Inside a robot's forearm, a circuit board of 24 x 56 mm must stand upright beside the belts, and two cable clips need a hold next to it. The frame's flat rim has two M4 threads; from the rear one, the other lies 13 mm forward, the board's two M3 fixings lie 8 mm forward at heights of 30.5 and 77.5 mm, and the clips' M3 screws lie 4 mm rearward at 17 mm and 38 mm rearward at 97 mm, all on an upright face 10 mm inward. The forearm's cover passes 7 mm outward of the threads at the rim and 1 mm at a height of 110 mm; plugs are pushed onto the board with 20 N, up to 68 mm high, and 1,000 carriers a year are needed.

One bend turns a flat blank into an angle with a foot for the rim and an upright face for everything else, so the carrier is laser cut and bent from 2 mm DC01 sheet.

The upright is 30 mm wide. A 20 N push at 68 mm puts 1.4 N m on the bend, and a section of 30 x 2 mm then sees about 68 MPa, which this sheet bears.

The far clip is out of the upright's reach. An arm therefore runs rearward from the top, narrowing to 20 mm in height at its end. It lies in the same plane, so it costs no second bend.

Two 4.2 mm holes take pressed-in standoffs for the board. The clips' M3 threads are cut straight into the sheet, four turns each, which is enough for light leads and saves loose nuts. Two 4.5 mm holes in the foot take the M4 screws.

The model, in OpenSCAD:

```openscad
/*
Board carrier. An angle on the frame's rim, with an arm for the far clip.

The origin lies 174 mm rearward of the rear M4 thread, 48 mm inward and 50 mm under the rim; -x is forward, +y inward and +z up.
*/

$fn = 96;
eps = 0.01;

CLEAR_M4 = 4.5;
LEAD_CLIP_REACH = 11;  // a P-clip's screw stands reach from the loop's middle
WIRE_CLIP_REACH = 7;
CLIP_SCREW = 3;
STANDOFF_D = 4.2;
BAND_H = 50;
BRAKE_BOARD_X = -182;
BRAKE_BOARD_Z = 104;
BRAKE_BOARD_SCREWS = [-23.5, 23.5];
CARRIER_Y = -38;
CARRIER_T = 2;
CARRIER_TOE = -53;
CARRIER_FOOT = [-194, -164];
CARRIER_SCREWS = [[-187, -48], [-174, -48]];
CARRIER_EDGE = [[CARRIER_FOOT[0], 140], [-176, 160], [-128, 160], [-128, 140], [CARRIER_FOOT[1], 120]];  // as [x, z]
LEAD_CLIP_SEAT = [-136, 158];  // as [x, z]
WIRE_CLIP_SEAT = [-170, 60];

CARRIER_HOLES = [LEAD_CLIP_SEAT - [0, LEAD_CLIP_REACH], WIRE_CLIP_SEAT + [0, WIRE_CLIP_REACH]];
CARRIER_STANDOFFS = [for (z = BRAKE_BOARD_SCREWS) [BRAKE_BOARD_X, BRAKE_BOARD_Z + z]];

t = CARRIER_T;
front = CARRIER_FOOT[0];
back = CARRIER_FOOT[1];
leg = CARRIER_Y - t / 2;
low = BAND_H + t / 2;
root = BAND_H + 3 * t;
bend = 1.5 * t;  // radius at the middle of the sheet

function arc(c, r, from, to, steps = 24) =
    [for (i = [0:steps]) let (a = from + (to - from) * i / steps) c + r * [cos(a), sin(a)]];

module discs(d, spots) {
    for (p = spots) translate(p) circle(d = d);
}

// The foot and its bend, as [y, z]
module angle_profile() {
    c = [leg - bend, low + bend];
    polygon(concat(
        [[CARRIER_TOE, low - t / 2]],
        arc(c, bend + t / 2, -90, 0),
        [[leg + t / 2, root + eps], [leg - t / 2, root + eps]],
        arc(c, bend - t / 2, 0, -90),
        [[CARRIER_TOE, low + t / 2]]
    ));
}

// The upright sheet with its arm, as [x, z]
module plate_profile() {
    difference() {
        polygon(concat([[front, root]], CARRIER_EDGE, [[back, root]]));
        discs(STANDOFF_D, CARRIER_STANDOFFS);
        discs(CLIP_SCREW, CARRIER_HOLES);
    }
}

difference() {
    union() {
        translate([front, 0, 0])
            rotate([90, 0, 90])
                linear_extrude(back - front) angle_profile();
        translate([0, CARRIER_Y, 0])
            rotate([90, 0, 0])
                linear_extrude(t) plate_profile();
    }
    translate([0, 0, BAND_H - eps])
        linear_extrude(t + 2 * eps) discs(CLEAR_M4, CARRIER_SCREWS);
}
```
